This piece closes the rear of an oil-filled underwater motor and holds its pressure compensator. Measure along the axis from the outer end.

At 30 mm it meets the end of a tube, 48 outside. The tube's mouth is 44.6 bore for 4.5 mm, then M44 × 1 to 12 mm deep; an O-ring 41 × 2 seals there. A rolling diaphragm works in a 30 mm bore. Its flange, 36 across and 1.5 thick, seats at 14 mm and is clamped from outside by a ring with an M38 × 1 thread, 12.8 long. A cable elbow enters radially at 21 mm: thread M10 × 1, 7 long, sealing on a flat face 16 across, 21.5 from the axis. The motor's leads are coiled inside, between the diaphragm and the tube.

The oil is up to 0.27 bar above the water, fresh or salt, down to 10 m. Six a year.

Nearly every interface is round and on one axis, so I turn the piece from 6061 aluminium and mill only the elbow's seat and port. Aluminium holds the fine threads and keeps the motor light.

The O-ring groove is 41.4 mm in diameter. In the 44.6 mm mouth that leaves 1.6 mm for a 2 mm cord, a squeeze of a fifth. A 49 mm collar stops against the tube's end.

Behind the diaphragm's shoulder I keep the bore at 30 mm as far as 27 mm. That leaves 6.5 mm of wall under the elbow's flat for its thread. From there the inside opens in a cone to 37 mm, which gives the coiled leads room and still leaves 2.2 mm under the O-ring groove. The outside is 46 mm, so the wall round the ring's thread is 4 mm. A 2 mm run-out ends that thread before the shoulder, so the ring can clamp the flange fully.

The part in build123d (millimetres):

```python
"""Thruster tail."""

import math
from build123d import *

UP = (Align.CENTER, Align.CENTER, Align.MIN)
DOWN = (Align.CENTER, Align.CENTER, Align.MAX)
LEAD_IN = 0.5
GROOVE_W = 2.8
TAIL_D, TAIL_L, TAIL_EDGE = 46, 30, 2
COLLAR_D, COLLAR_W = 49, 3
CAP_THREAD = 44
SPIGOT = 12
GLAND_D = 41.4
RELIEF_W, RELIEF_OVER = 2, 0.4  # run-out of the inside threads
TAIL_BORE, TAIL_HOLLOW, RING_THREAD, DIAPHRAGM_AT = 30, 37, 38, 14
ELBOW_AT, ELBOW_THREAD, ELBOW_FLAT, ELBOW_SEAT = 21, 10, 21.5, 16


def outline(corners):
    """A face through (x, y, r) corners, each rounded to r; a negative r is a chamfer."""
    ends = []
    for before, (x, y, *r), after in zip(corners[-1:] + corners, corners, corners[1:] + corners[:1]):
        at, r = Vector(x, y), r[0] if r else 0
        a, b = (Vector(*before[:2]) - at).normalized(), (Vector(*after[:2]) - at).normalized()
        half = math.radians(a.get_angle(b)) / 2
        back = r / math.tan(half) if r > 0 else -r
        ends.append((at + a * back, at + (a + b).normalized() * (r / math.sin(half) - r), at + b * back, r))
    edges = []
    for (start, middle, end, r), following in zip(ends, ends[1:] + ends[:1]):
        if r:
            edges.append(Edge.make_three_point_arc(start, middle, end) if r > 0 else Edge.make_line(start, end))
        edges.append(Edge.make_line(end, following[0]))
    face = Face(Wire(edges))
    return face if face.normal_at().Z > 0 else -face


def half_section(corners):
    """The half section of a round piece about z, from (diameter, z, r) corners."""
    return Plane.XZ * outline([(d / 2, *rest) for d, *rest in corners])


def facing(at, way):
    """A place whose z points along way."""
    return Plane(at, z_dir=way).location


end = TAIL_L + SPIGOT
with BuildPart() as tail:
    revolve(half_section([(RING_THREAD, 0), (TAIL_D, 0, -TAIL_EDGE), (TAIL_D, TAIL_L - COLLAR_W), (COLLAR_D, TAIL_L - COLLAR_W, -LEAD_IN), (COLLAR_D, TAIL_L),
                          (GLAND_D, TAIL_L), (GLAND_D, TAIL_L + GROOVE_W), (CAP_THREAD, TAIL_L + GROOVE_W), (CAP_THREAD, end, -0.8), (TAIL_HOLLOW, end, -LEAD_IN),
                          (TAIL_HOLLOW, TAIL_L), (TAIL_BORE, TAIL_L - COLLAR_W), (TAIL_BORE, DIAPHRAGM_AT, -LEAD_IN), (RING_THREAD + RELIEF_OVER, DIAPHRAGM_AT), (RING_THREAD + RELIEF_OVER, DIAPHRAGM_AT - RELIEF_W),
                          (RING_THREAD, DIAPHRAGM_AT - RELIEF_W)]), Axis.Z)
    with Locations(facing((ELBOW_FLAT, 0, ELBOW_AT), (1, 0, 0))):  # seat and M10 x 1 port of the cable elbow
        Cylinder(ELBOW_SEAT / 2, 5, align=UP, mode=Mode.SUBTRACT)
        Cylinder(ELBOW_THREAD / 2, 12, align=DOWN, mode=Mode.SUBTRACT)

result = tail.part
```
